A high-vacuum pump passes its gas to a backing pump through a short pipe with a KF 25 flange, and this part is that pipe. It screws into an M30 × 1.5 thread, 15 mm deep, in an aluminium wall. Round the thread lies an O-ring, 30 × 2 mm, in a recess 35.2 mm wide and 1.5 mm deep, and outside that a flat spot face 38.5 mm wide, sunk 5.5 mm below the pump's surface. The gas arrives through a 24 mm bore; a hinged clamp must close round the flange, and the user's hose pulls on it. There are 1,000 pumps a year, with one each.

The collar that squeezes the O-ring sits in a sunk spot face, where no spanner reaches. I therefore drive the stub from inside, by a 19 mm hexagon broached through the threaded end on a 19.3 mm pilot hole. This is the tightest place for the gas; the rest of the bore is 24 mm. I accept that, because a wider hexagon would thin the wall under the thread relief, which is 3 mm at the corners.

The collar is 38 mm wide and comes down metal to metal, so the O-ring is always squeezed by a quarter, however hard the stub is tightened. It is 7 mm high and stands 1.5 mm out of the spot face.

Above it, a 28 mm neck leaves about 14 mm for the clamp behind the flange. The flange is the standard one: 40 mm, a 26.2 mm recess and a 15° back. Aluminium 6061, turned from bar, is light and clean in vacuum.

The part in FreeCAD (millimetres):

```python
"""Outlet stub."""

import FreeCAD as App
import Part
from FreeCAD import Vector
from math import cos, radians, sin, tan

EDGE = 0.5
KF_RIM = 3
KF_DEPTH = 2.5
KF_TAPER = tan(radians(15))
SQUEEZED = 0.75  # what is left of an O-ring's cord

# KF 25
flange = 40
recess = 26.2
neck = 28
bore = 24
key = 19
pilot = 19.3
collar = 38
collar_h = 7
length = 26
thread = 30
pitch = 1.5
screwed = 11
cord = 2

rim = length - KF_RIM
chamfer = 0.7 * pitch

# thread relief: z is its middle, root a diameter
relief_z = -SQUEEZED * cord - pitch
relief_width = 2 * pitch
relief_root = thread - 1.4 * pitch

# half the section, as (radius, z) points
outside = [
    (thread / 2 - chamfer, -screwed),
    (thread / 2, -screwed + chamfer),
    (thread / 2, relief_z - relief_width / 2),
    (relief_root / 2, relief_z - relief_width / 2),
    (relief_root / 2, relief_z + relief_width / 2),
    (thread / 2, relief_z + relief_width / 2),
    (thread / 2, 0),
    (collar / 2, 0),
    (collar / 2, collar_h - EDGE),
    (collar / 2 - EDGE, collar_h),
    (neck / 2, collar_h),
    (neck / 2, rim - (flange - neck) / 2 * KF_TAPER),
    (flange / 2, rim),
    (flange / 2, length - 0.2),
    (flange / 2 - 0.2, length),
]
inside = [
    (pilot / 2, -screwed),
    (pilot / 2, 0),
    (bore / 2, 0),
    (bore / 2, length - KF_DEPTH),
    (recess / 2, length - KF_DEPTH),
    (recess / 2, length),
]
points = [Vector(r, 0, z) for r, z in outside + inside[::-1]]
half = Part.Face(Part.makePolygon(points + points[:1]))
stub = half.revolve(Vector(0, 0, 0), Vector(0, 0, 1), 360)

# hexagon for the key, measured across its flats
corner = key / 2 / cos(radians(30))
corners = [Vector(corner * cos(radians(60 * i)), corner * sin(radians(60 * i)), 0) for i in range(6)]
hexagon = Part.Face(Part.makePolygon(corners + corners[:1]))
stub = stub.cut(hexagon.extrude(Vector(0, 0, -screwed)))

result = stub
Part.show(result)
```
